Water reaches a tilting spray head through a swivel joint on its tilt axis. This part holds the swivel's foot to the head. Measure from the tilt axis and the head's middle plane; "up" is toward the duct.

- Swivel foot: its flat top lies 40 mm up and is centred 191 mm to the right. It is 36 mm wide and 10 mm thick, with two M8 × 20 screws 50 mm ahead of and behind the axis, driven from below.
- Two 8 mm stainless cross walls of the head, with faces 70 mm behind and 92 mm ahead of the axis.
- The duct above has an outside radius of 293 mm, its axis 290 mm up.
- The pressurised hose can pull with 1.3 kN square to the foot, along a line 237 mm to the right.
- Constant spray.
- 30 a year.

The two cross walls are 162 mm apart and the foot lies between them, so a straight bar from wall to wall is the shortest way to carry it. It is laser-cut from 304, like the walls, and welded at both ends.

The duct limits its thickness. With 8 mm, the bar's inner upper edge passes 2.7 mm from the duct, and little more would fit. Nuts can't be reached up there, so the two M8 holes are tapped in the bar, with one diameter of thread.

The width of 42 mm covers the 36 mm foot with 3 mm to spare on each side. The hose's 1.3 kN enters through the two screws. Taken as hinged at both walls, the bar bends most at the front one, 42 mm from its wall. It sees 23,600 N mm there on a net 363 mm³, or 65 MPa. But the hose pulls 46 mm beside the foot's middle, which also twists the bar with 60 N m. The rear wall is nearer to its screw and takes 34 N m of that, so the worst section is at the rear screw: 41 MPa of bending and 53 MPa of shear, or about 100 MPa together. 304 yields at about 210 MPa, which leaves a factor of two.

The part in build123d (millimetres):

```python
"""Swivel bracket. The origin lies on the tilt axis in the head's middle plane; x points up, y to the right and z ahead."""

from build123d import *

X, Y, Z = Vector(1, 0, 0), Vector(0, 1, 0), Vector(0, 0, 1)
TILT_SWIVEL_Y = (145, 237)
BRACKET_W = 40
BRACKET = (42, 8)
BRACKET_BOLTS = 100
PIVOT_U = 208
SADDLE_U = (130, 300)
SADDLE_T = 8


def seat(at, way, x_dir=None):
    """A place whose z points along way."""
    way = Vector(way)
    return Plane(Vector(at), x_dir=x_dir or (X if abs(way.X) < 1e-6 else Y if abs(way.Y) < 1e-6 else None), z_dir=way).location


def grid(dx, dy, z=0):
    """The four corners of a rectangle, or the two ends of a line."""
    return [Pos(x, y, z) for x in sorted({-dx / 2, dx / 2}) for y in sorted({-dy / 2, dy / 2})]


def on(places, locals_):
    return [p * q for p in (places if isinstance(places, list) else [places]) for q in locals_]


def block(xs, ys, zs, r=0, along=Axis.Z, mode=Mode.ADD):
    low, high = Vector(*map(min, (xs, ys, zs))), Vector(*map(max, (xs, ys, zs)))
    solid = Solid.make_box(*(high - low), Plane(low))
    add(solid.fillet(r, solid.edges().filter_by(along)) if r else solid, mode=mode)


def drill(d, places, depth=60):
    """Holes from these places along their -z."""
    with Locations(*places):
        Cylinder(d / 2, depth, align=(Align.CENTER, Align.CENTER, Align.MAX), mode=Mode.SUBTRACT)


BRACKET_Y = sum(TILT_SWIVEL_Y) / 2
TILT_SWIVEL_HOLES = on(seat((BRACKET_W, BRACKET_Y, 0), -X, Z), grid(BRACKET_BOLTS, 0, 10))

width, t = BRACKET
with BuildPart() as bracket:
    block((BRACKET_W, BRACKET_W + t), (BRACKET_Y - width / 2, BRACKET_Y + width / 2), (SADDLE_U[0] + SADDLE_T - PIVOT_U, SADDLE_U[1] - PIVOT_U))
    drill(8, TILT_SWIVEL_HOLES)

result = bracket.part
```
